The mouth of a vacuum chamber needs a rim on which the door's glass pane seals. The chamber is 450 mm square inside, with 4 mm stainless walls that end at the rim's back. Shelves 443 mm wide pass through the mouth.

A silicone gasket is pulled over the rim from the front. It fits an outline 490 mm square with 25 mm corner radii, and its barbs hook 1.5 mm behind the outer edge. Its sealing bead runs on a 468 mm square, and it follows a face up to 3 mm out of flat. The cabinet's opening around all this is 506 mm square.

Under vacuum the pane presses on the bead with 22 kN. The atmosphere also pushes the walls inward with 0.101 N/mm²; the nearest ribs hold them 115 mm behind the rim's face. The rim gets as hot as 175 °C and meets water vapour. Plan for 600 a year.

I cut the rim as one piece from 10 mm 304 plate by laser, so there is no joint under the gasket. It is TIG-welded to the walls and passivated. The gasket follows 3 mm of unevenness, so the face needs no machining after welding.

The mouth is 450 mm square, level with the walls, and lets the shelves pass. The outside is 490 mm square with 25 mm corners, as the gasket needs. This leaves 16 mm beyond the walls for the barbs to hook behind.

The pane's load is mild: 22 000 / (4 x 468) = 11.8 N/mm, 5 mm outside the wall, gives 11.8 x 5 x 6 / 10² = 3.5 MPa.

The thickness serves the mouth as a frame. It carries about 62 mm of wall: 0.1013 x 62 x 450² / 12 = 106 000 N mm at the corners. On a 20 x 10 mm section that is 159 MPa, near the yield of hot 304, but the welded walls share the load.

The model, in OpenSCAD:

```openscad
// Chamber rim.

$fn = 192;

inside = 450;
rim = 490;
rim_t = 10;
rim_r = 25;
mouth_r = 3;
eps = 0.01;

module rounded_square(size, r) {
    offset(r) square(size - 2 * r, center = true);
}

difference() {
    linear_extrude(rim_t) rounded_square(rim, rim_r);
    translate([0, 0, -eps])
        linear_extrude(rim_t + 2 * eps) rounded_square(inside, mouth_r);
}
```
